A belt drives a saw's spindle, and this is the driven pulley. Positions run along the spindle from the blade's mid-plane.

- Motor: 1.5 kW at 2,850 rpm, with a 60 mm pulley. The spindle must turn at 3,200 to 3,400 rpm.
- Belt: ribbed, section PJ, 8 ribs at 2.34 mm pitch, centred at 96 mm.
- Shaft: 17 mm, ending at 102 mm, with a 5 mm key standing 10.5 mm from the axis.
- At 78 mm the pulley bears on the inner ring of a bearing, 24.4 mm across.
- A fixed cap with a 34 mm hole ends at 80 mm; its screw heads reach 82.2 mm.
- An end screw with a 30 x 3 mm washer holds the pulley. A cover lies at 116 mm.
- 400 a year.

The speed sets the diameter: 2,850 x 60 / 52 = 3,290 rpm, so 52 mm. The belt then runs at 9 m/s and pulls 1,500 / 9 = 167 N, about 21 N a rib. Free-cutting steel carries that easily, and turns quickly with clean grooves. It is blackened against rust.

The nose is 24 mm across, so it touches only the bearing's inner ring. A 31 mm hub passes through the cap with 1.5 mm to spare all round. The ribbed part starts at 84 mm, clear of the cap's screws, and is 23 mm wide for eight grooves, each 2 mm deep.

In the outer face a 32 mm recess, 4 mm deep, takes the washer. It seats at 103 mm, 1 mm beyond the shaft's end, so the screw clamps the pulley. The recess also keeps the screw's head well below the cover. The keyway is broached right through.

CAD program (FreeCAD, mm):

```python
"""Spindle pulley."""

import FreeCAD as App
import Part
from FreeCAD import Vector

BOSS_TOP = 78
BELT_Z = 96
PULLEY_START = 84
PULLEY_END = 106
PULLEY_D = 52
RIBS = 8
RIB_PITCH = 2.34

PULLEY_RECESS = PULLEY_END - 3  # sinks the spindle's screw well clear of the belt cover
SPINDLE_KEYWAY = (5, 10.8)


def rib_places():
    return [BELT_Z + RIB_PITCH * (k - (RIBS - 1) / 2) for k in range(RIBS)]


def turned(profile):
    points = [Vector(x, 0, z) for x, z in profile]
    face = Part.Face(Part.makePolygon(points + points[:1]))
    return face.revolve(Vector(0, 0, 0), Vector(0, 0, 1), 360)


edge = 0.5
top = PULLEY_END + 1
r = PULLEY_D / 2

# Boss, shoulder and rim, with the outer corners chamfered
result = turned(
    [
        (0, BOSS_TOP),
        (12 - edge, BOSS_TOP),
        (12, BOSS_TOP + edge),
        (12, BOSS_TOP + 1.5),
        (15.5 - edge, BOSS_TOP + 1.5),
        (15.5, BOSS_TOP + 1.5 + edge),
        (15.5, PULLEY_START),
        (r - edge, PULLEY_START),
        (r, PULLEY_START + edge),
        (r, top - edge),
        (r - edge, top),
        (0, top),
    ]
)

# Spindle bore and screw recess
bore = Part.makeCylinder(17 / 2, top - BOSS_TOP, Vector(0, 0, BOSS_TOP))
recess = Part.makeCylinder(32 / 2, top - PULLEY_RECESS, Vector(0, 0, PULLEY_RECESS))
result = result.cut(bore).cut(recess)

# Belt grooves
for z in rib_places():
    groove = turned([(r, z - 0.98), (r - 2, z - 0.25), (r - 2, z + 0.25), (r, z + 0.98)])
    result = result.cut(groove)

# Keyway
key, to = SPINDLE_KEYWAY
keyway = Part.makeBox(to, key, top - BOSS_TOP, Vector(0, -key / 2, BOSS_TOP))
result = result.cut(keyway).removeSplitter()

Part.show(result)
```
